Under a hose-fed drone, an equipment tray hangs between two round rails of 16 mm, and is fixed to them at four points. We build 150 drones a year. The rails are closed by fittings at both ends before the tray's fixings go on. From the rail's axis, the tray's lower face is 6.5 mm up, its edge is 11 mm to the side, and its 4.5 mm hole for an M4 screw is 17 mm to the side. The tray is 3 mm thick. Each point carries 80 N in steady flight and 160 N in gusts, and must not slide along the thin-walled rail. Everything gets wet.

Since the rail's ends are closed, the clamp must open, so it is split into two halves. I make both halves the same: each has one clear hole and one M4 thread, 17 mm either side of the axis. Turned over, the clear hole of one meets the thread of the other, so no nuts are needed and one part serves all eight places.

The bore is 16 mm, and each half stops 0.5 mm short of the middle. The 1 mm gap lets the screws grip the tube before the ears meet. The ears are 6 mm thick, which brings their tops to the tray's face at 6.5 mm and gives the thread 6 mm of depth. The screw on the tray's side also holds the tray.

The screws are tightened to 1 N m, and each then pulls with about 1,250 N. Both halves together press on the tube with some 5,000 N, which at a friction of 0.15 holds 750 N along the rail. As the ears don't meet, the screw's pull bends them along with the load: the ear's root sees (1,250 + 160) x 6.5 = 9,165 N mm on 84 mm³, about 109 MPa, and 6061-T6 yields at about 275 MPa. The halves are milled from 6061-T6, 14 mm wide, and anodised.

The model, in CadQuery:

```python
"""Rail collar."""

import cadquery as cq

M4_CLEAR = 4.5
M4_TAP = 4
COLLAR_GAP = 0.5
RAIL_COLLAR = (16, 2.5, 14, 17, 23, 6)

bore, wall, width, bolt, reach, ear = RAIL_COLLAR
top = COLLAR_GAP + ear

# Ring with ears, blended where they meet
part = (
    cq.Workplane("YZ")
    .circle(bore / 2 + wall)
    .extrude(width / 2, both=True)
    .union(cq.Workplane("XY").box(width, 2 * reach, 2 * top))
)
part = (
    part.edges("|X")
    .filter(lambda e: abs(e.Center().y) < reach - 1)
    .fillet(2.5)
)
part = part.cut(cq.Workplane("YZ").circle(bore / 2).extrude(width, both=True))

# Keep the half above the gap
part = part.cut(
    cq.Workplane("XY", origin=(0, 0, COLLAR_GAP))
    .rect(2 * width, 3 * reach)
    .extrude(-2 * reach)
)

# A half has one clear hole and one tapped; threads are drawn at their major diameter.
result = (
    part.copyWorkplane(cq.Workplane("XY", origin=(0, 0, top)))
    .pushPoints([(0, bolt)])
    .hole(M4_CLEAR)
    .pushPoints([(0, -bolt)])
    .hole(M4_TAP)
)
```
